Printed parts hang from this plate while they grow, upside down, out of a tray of resin at 45 °C. The image is 192 x 108 mm and the layers are 0.1 mm, so the first one needs a true face. The plate comes down on a film over a flat window of 216 x 126.

Above it sits the head's neck, with a foot 38 x 35 mm, corners R6, centred 18 mm above the build face. Two M4 screws come down through the neck at x ±11 and enter 7 mm.

Each layer peels off with up to 300 N. If a cured chip is left on the window, the stalled lift can press 1350 N on one spot, at worst under a short edge. Resin should run off the top when the plate rises. Finished parts are scraped off with a blade. 300 a year.

Two faces matter: a flat one below and a draining one above. The plate is milled from 6061, and its build face is lapped flat, because a first layer of 0.1 mm forgives little. Hard anodising stands up to the scraper.

At 200 x 112 it reaches 4 and 2 mm past the image on each side, and still lies wholly on the window.

The top is a low hipped roof, 3.5 mm thick at the edge and 11 at the ridge. It falls 6° lengthwise and 14° across, so resin runs off. The same shape puts the metal where bending is greatest. With 1350 N under a short edge, 74 mm from the ridge's end, the ridge's 49 mm width sees 1350 x 74 / (49 x 11² / 6) = 101 MPa.

A pedestal of the neck's outline rises 7 mm more, with a 6.35 mm fillet at its foot. It gives the M4 threads 8.5 mm.

CAD program (CadQuery, mm):

```python
"""Build plate. A low hipped roof, from which the resin drains."""

import cadquery as cq

PITCH = {3: 0.5, 4: 0.7, 5: 0.8, 6: 1, 8: 1.25, 10: 1.5}
FIELD_W = 192
FIELD_D = 108
PLATE_W, PLATE_D, PLATE_R, PLATE_EDGE, RIDGE_H, PEDESTAL, BLEND_R = FIELD_W + 8, FIELD_D + 4, 4, 3.5, 11, 7, 6.35
EAVES_R = 1.5
EAVES = (PLATE_W - 2 * EAVES_R, PLATE_D - 2 * EAVES_R, PLATE_R - EAVES_R)  # where the roof meets the rounded edge
NECK_W = 38
NECK_D = 35
NECK_R = 6
NECK_SCREWS = [(-11, 0), (11, 0)]
RIDGE = (NECK_W + 2 * PEDESTAL, NECK_D + 2 * PEDESTAL, NECK_R + PEDESTAL)  # the flat into which the neck is blended


def rounded(w, d, r):
    return cq.Sketch().rect(w, d).vertices().fillet(r)


def tap(body, points, d, depth):
    """A blind thread; the drill goes three pitches deeper."""
    body = body.faces(">Z").workplane().pushPoints(points).hole(d, depth)
    return body.faces(">Z").workplane().pushPoints(points).hole(d - PITCH[d], depth + 3 * PITCH[d])


plate = (
    cq.Workplane("XY")
    .placeSketch(rounded(PLATE_W, PLATE_D, PLATE_R))
    .extrude(PLATE_EDGE)
    .faces(">Z")
    .edges()
    .fillet(EAVES_R)
)
roof = (
    cq.Workplane("XY", origin=(0, 0, PLATE_EDGE))
    .placeSketch(rounded(*EAVES), rounded(*RIDGE).moved(cq.Location((0, 0, RIDGE_H - PLATE_EDGE))))
    .loft(ruled=True)
)
neck = (
    cq.Workplane("XY", origin=(0, 0, RIDGE_H))
    .placeSketch(rounded(NECK_W, NECK_D, NECK_R))
    .extrude(PEDESTAL)
)
plate = plate.union(roof).union(neck)
plate = plate.edges(
    cq.selectors.BoxSelector(
        (-NECK_W / 2 - 1, -NECK_D / 2 - 1, RIDGE_H - 0.5),
        (NECK_W / 2 + 1, NECK_D / 2 + 1, RIDGE_H + 0.5),
        boundingbox=True,
    )
).fillet(BLEND_R)
plate = tap(plate, NECK_SCREWS, 4, 8.5)

result = plate
```
